Where a live pin leaves its ceramic tube on the vacuum side of an electrical feedthrough, the gap between the two must be closed for good. Datum: the tube's end face, with rearward positive, in mm.

- Alumina tube: outside Ø3.75 for 2 ahead of the end face, widening to Ø4.5 over the next 1; bore 2.6; outer edge of the end face chamfered 0.1.
- Pin: Kovar, Ø2.4, on the axis, ending at +15.25. At least 10 of it must stay free for a wire connector.
- A metal shield, bore 8.3, ends at -2.25; keep 1.5 clear of it for 500 V DC.
- Loads: 27 N pushing the pin rearward; 20 N sideways at the pin's end.
- Helium leak below 1e-9 mbar l/s after bakes at 450 °C.
- Quantity: 2,000 a year.

A flat disc brazed to the end face would seal on a ring barely half a millimetre wide, and the sideways load would pull its edge at nearly 100 MPa, all that metallising bears. I make a cup: its floor lies on the end face and its skirt wraps the tube for 1.5 mm.

Kovar follows alumina closely enough for bakes. It shrinks slightly more as the braze cools, so the skirt tightens on the ceramic. Its wall of 0.325 mm limits that squeeze, and hoop stress stays under 0.0017 × 138,000 = 235 MPa, below yield. The skirt's 3.85 bore leaves 0.05 mm a side for metallising and filler.

The floor is 2 mm thick, which gives the pin a 15 mm² joint; 27 N shears it at under 2 MPa. Skirt, floor and bore are turned in one chucking, so they share an axis. The Ø4.5 outside keeps 2.1 mm from the shield, and the rear corner is rounded to 0.5 mm.

CAD program (OpenSCAD, mm):

```openscad
// Seal washer. Seals the pin to the alumina tube, round it and on its end face, which is at z = 0.

$fn = 96;

BRAZE_PLAY = 0.1;  // on the diameter, for metallising and silver-copper braze
PIN_D = 2.4;
WASHER_D = 4.5;
WASHER_R = 0.5;
WASHER_T = 2;
SKIRT_BORE = 3.85;
SKIRT_L = 1.5;
WASHER_BORE = PIN_D + BRAZE_PLAY;
eps = 0.01;

// Solid cylinder from the skirt's end to the top, with its top rim rounded.
module body() {
    rotate_extrude()
        hull() {
            translate([0, -SKIRT_L])
                square([WASHER_D / 2, SKIRT_L + WASHER_T - WASHER_R]);
            translate([0, -SKIRT_L])
                square([WASHER_D / 2 - WASHER_R, SKIRT_L + WASHER_T]);
            translate([WASHER_D / 2 - WASHER_R, WASHER_T - WASHER_R])
                circle(r = WASHER_R);
        }
}

module washer() {
    difference() {
        body();
        translate([0, 0, -SKIRT_L - eps])
            cylinder(d = SKIRT_BORE, h = SKIRT_L + eps);
        translate([0, 0, -SKIRT_L - eps])
            cylinder(d = WASHER_BORE, h = SKIRT_L + WASHER_T + 2 * eps);
    }
}

washer();
```
